- The end of a robot thumb: it presses on objects through a touch sensor and a silicone pad.
- Datum: tip joint along x at y = z = 0, z towards the end, +y the gripping side.
- Middle link: its end is 15 mm wide, open over the middle 9.4 mm, with a 2.05 mm bore on the joint axis for a 2.02 mm pin. With the tip straight, its square-edged end is rounded to 4.1 mm about the axis and to 4.8 mm about (y 2.2, z -1.6). The tip bends 72°.
- Coupling link: 2 mm thick, central, on a 2.02 mm pin at (y -6.2, z -3). It holds the tip's angle; its lever on the joint falls from 6.9 to 3.4 mm as the tip bends.
- Sensor: 9.6 × 14.4 × 0.3 mm, centred at (-3.0, 15.7), facing 38° from +y towards the end. Its lead leaves the underside 5.2 mm short of the centre and runs back to the joint at x = 3.
- The pad is bonded round the sensor and forms the gripping side.
- Load: 18 N square to the sensor.
- 400 a year, dry indoor use.

The sensor needs a flat, stiff seat. I raise a boss 9.8 mm wide and 14.8 mm long at the sensor's angle, and the pad fits over it. The rest of the metal is the rounded nail side.

At the joint, two cheeks 15.2 mm apart straddle the middle link with 0.1 mm of play on each side. They are 1.9 mm thick at most. The joint pin is pressed into them and turns in the link.

At full bend the middle link's end reaches z 6.4. The fork's floor lies at 6.9. Corner radii of 1.1 mm would overlap the link's square edges by 0.07 mm and stop the tip about 4° short, so I make them 0.6 mm, which clears the edges by 0.09 mm. A 1 mm cutter finishes them, about 6 mm deep. I don't lower the floor instead, because the metal between it and the pad is only 0.4 mm thick at its thinnest.

The coupling link enters through a 2.2 mm slot in the back. 18 N at the sensor gives about 256 N mm, so at full bend the link sees 256 / 3.4 = 75 N.

A 2.2 mm wide groove takes the sensor's lead towards the joint. It starts under the sensor, where the lead is joined, and leaves a strip 3.9 mm long without a seat. I have that stretch filled flush with stiff epoxy paste as the sensor is bonded. The paste ends at the sensor's edge, so the lead stays free to bend at the joint.

The curved outside would suit a casting, but 400 a year does not repay a die. It is milled from 7075-T6 and the pin holes are reamed.

The part in CadQuery (millimetres):

```python
"""Thumb tip."""

import math
import cadquery as cq

PRESS = 2
PLAY = 0.1
HALF = 8.2
LINK_SHEET = 2
TIP_ROWS = [(-6, 8.2, -7, 6, 0, 3), (0, 8.2, -7, 6, 0, 3), (6, 8.2, -7.4, 6.6, -0.5, 3), (9.5, 8.2, -7.7, 7.2, -1, 2.9), (15, 8.1, -8.2, 5.9, -2.5, 2.8),
            (20, 7.7, -8.6, 3.4, -4, 2.7), (24, 6.7, -8.8, 0.5, -5.2, 2.5), (27, 4.7, -8.7, -2.6, -6.2, 2.3), (28.4, 2.6, -8.1, -4.7, -6.5, 2.1), (28.8, 1, -7.1, -5.9, -6.5, 2)]
TIP_SPLIT = [(12, 6.2), (3.5, 6.2, 2), (-1.4, 9, 5), (-3.2, 14, 8), (-7.8, 30), (12, 30)]  # the pad's side outline
SENSOR, SENSOR_AT, SENSOR_TILT = (9.6, 0.3, 14.4), (0.9, 15.6), 23
THUMB_HALF = 9.5
THUMB_FORK = 7.6
THUMB_TIP_PIN = (-6.2, -3)
THUMB_TIP_SCALE, THUMB_TIP_LEAN = (THUMB_HALF / HALF, 1.28, 1.02), 15
Y = cq.Vector(0, 1, 0)


def outline(*corners):
    """A polygon; a corner with a third number is rounded to that radius."""
    points = [c[:2] for c in corners]
    sketch = cq.Sketch().polygon(points + points[:1])
    for u, v, radius in (c for c in corners if len(c) == 3):
        sketch = sketch.reset().vertices(cq.selectors.NearestToPointSelector((u, v, 0))).fillet(radius)
    return sketch.reset()


def across(sketch, half):
    """Extrudes a sketch in (y, z) from x = -half to half."""
    return cq.Workplane("YZ", origin=(-half, 0, 0)).placeSketch(sketch).extrude(2 * half)


def notch(half, top, radius, floor):
    """A round-cornered slab, open below, from y = floor to 20."""
    return (
        cq.Workplane("XZ", origin=(0, 20, 0))
        .moveTo(0, (top - 20) / 2)
        .rect(2 * half, top + 20)
        .extrude(20 - floor)
        .edges("|Y")
        .fillet(radius)
    )


def running(lengths):
    """The running totals of some lengths, from 0."""
    run = [0]
    for length in lengths:
        run.append(run[-1] + length)
    return run


def span(run, s):
    """The index of the span of running totals that holds s."""
    return min(sum(r <= s for r in run), len(run) - 1) - 1


def even(rows, count, steps):
    """Rows at even steps, on curves that pass through the given ones without overshoot."""
    rates = [[(v - u) / h for u, v in zip(a, b)] for a, b, h in zip(rows, rows[1:], steps)]
    slopes = [rates[0], *([2 * p * q / (p + q) if p * q > 0 else 0 for p, q in zip(a, b)] for a, b in zip(rates, rates[1:])), rates[-1]]
    run, out = running(steps), []
    for i in range(count):
        s = i * run[-1] / (count - 1)
        k = span(run, s)
        t, h = (s - run[k]) / steps[k], steps[k]
        out.append([(1 + 2 * t) * (1 - t) ** 2 * a + t * (1 - t) ** 2 * h * p + t * t * (3 - 2 * t) * b + t * t * (t - 1) * h * q
                    for a, b, p, q in zip(rows[k], rows[k + 1], slopes[k], slopes[k + 1])])
    return out


def arch(half, depth, fullness, count):
    """Evenly spaced points on half a superellipse, as fractions of its half-width and depth."""
    fine = [(math.copysign(abs(math.cos(t)) ** (2 / fullness), math.cos(t)), round(math.sin(t), 12) ** (2 / fullness)) for t in (k * math.pi / 600 for k in range(601))]
    run = running(math.hypot((b[0] - a[0]) * half, (b[1] - a[1]) * depth) for a, b in zip(fine, fine[1:]))
    spots = [(span(run, s), s) for s in (run[-1] * k / count for k in range(1, count))]
    return [fine[0], *([u + (v - u) * (s - run[i]) / (run[i + 1] - run[i]) for u, v in zip(fine[i], fine[i + 1])] for i, s in spots), fine[-1]]


def bow(points, side):
    """A spline through an arch's points that leaves and arrives along y."""
    step = sum((b - a).Length for a, b in zip(points, points[1:])) / (len(points) - 1)
    return cq.Edge.makeSpline(points, tangents=[Y * (side * step), Y * (-side * step)], parameters=list(range(len(points))), scale=False)


def sculpted(rows, count=16):
    """A smooth body along z through rows (z, half-width, back, face, widest line, fullness)."""
    steps = [math.hypot(b[0] - a[0], max(abs(v - u) for u, v in zip(a[1:4], b[1:4]))) for a, b in zip(rows, rows[1:])]
    sections = []
    for z, half, back, face, mid, n in even(rows, count, steps):
        sections.append(cq.Wire.assembleEdges([
            bow([cq.Vector(u * half, mid + v * (y - mid), z) for u, v in arch(half, abs(y - mid), n, 12)], side)
            for y, side in ((face, 1), (back, -1))
        ]))
    return cq.Workplane(obj=cq.Solid.makeLoft(sections))


def tip_body(size):
    """A fingertip with its pad."""
    wide, deep, long = size
    return sculpted([(z * long, half * wide, back * deep, face * deep, mid * deep, n) for z, half, back, face, mid, n in TIP_ROWS], 22)


def tip_split(size):
    return outline(*[(y * size[1], z * size[2], *r) for y, z, *r in TIP_SPLIT])


def sensor_boss(size):
    """The block under the slanted face that seats the sensor."""
    tilt, reach = math.radians(SENSOR_TILT), SENSOR[2] / 2 + 0.2
    y, z = SENSOR_AT[0] * size[1], SENSOR_AT[1] * size[2]
    dy, dz = reach * math.sin(tilt), reach * math.cos(tilt)
    profile = outline((y + dy, 6), (y + dy, z - dz), (y - dy, z + dz), (-7 * size[1], z + dz + 2), (-4, 6))
    return across(profile, SENSOR[0] / 2 + 0.1)


LEAD_X = -3  # the sensor's lead runs at x = -LEAD_X


def tip_core(size):
    """The metal of a tip: its nail side, and the seat of its sensor."""
    return tip_body(size).cut(across(tip_split(size), 12)).union(sensor_boss(size))


tip = tip_core(THUMB_TIP_SCALE).rotate((0, 0, 0), (1, 0, 0), THUMB_TIP_LEAN)

knuckle = cq.Workplane("YZ", origin=(-12, 0, 0)).circle(3).extrude(24)
envelope = across(outline((-14, -5.5), (-3.4, -5.5, 2.5), (0, 0), (2.9, 0.8), (2.9, 5.6, 2.1), (14, 5.6), (14, 40), (-14, 40)), 12).union(knuckle)
tip = tip.intersect(envelope)

for floor, corner in ((-4.3, 1.6), (-0.5, 0.6)):  # the small corners clear the middle link's square edges
    tip = tip.cut(notch(THUMB_FORK, 6.9, corner, floor))
tip = tip.cut(notch(LINK_SHEET / 2 + PLAY, 0.5, 1.05, -12))

# way for the sensor's lead, filled with epoxy under the sensor
lead = cq.Workplane("XZ", origin=(0, 20, 0)).center(-LEAD_X, 7.5).slot2D(9 + 2.2, 2.2, 90).extrude(21.5)
tip = tip.cut(lead)

# reamed pin holes right across the link
pins = (
    cq.Workplane("YZ", origin=(-THUMB_HALF - PLAY, 0, 0))
    .pushPoints([(0, 0), THUMB_TIP_PIN])
    .circle(PRESS / 2)
    .extrude(2 * (THUMB_HALF + PLAY))
)
tip = tip.cut(pins)

result = tip
```
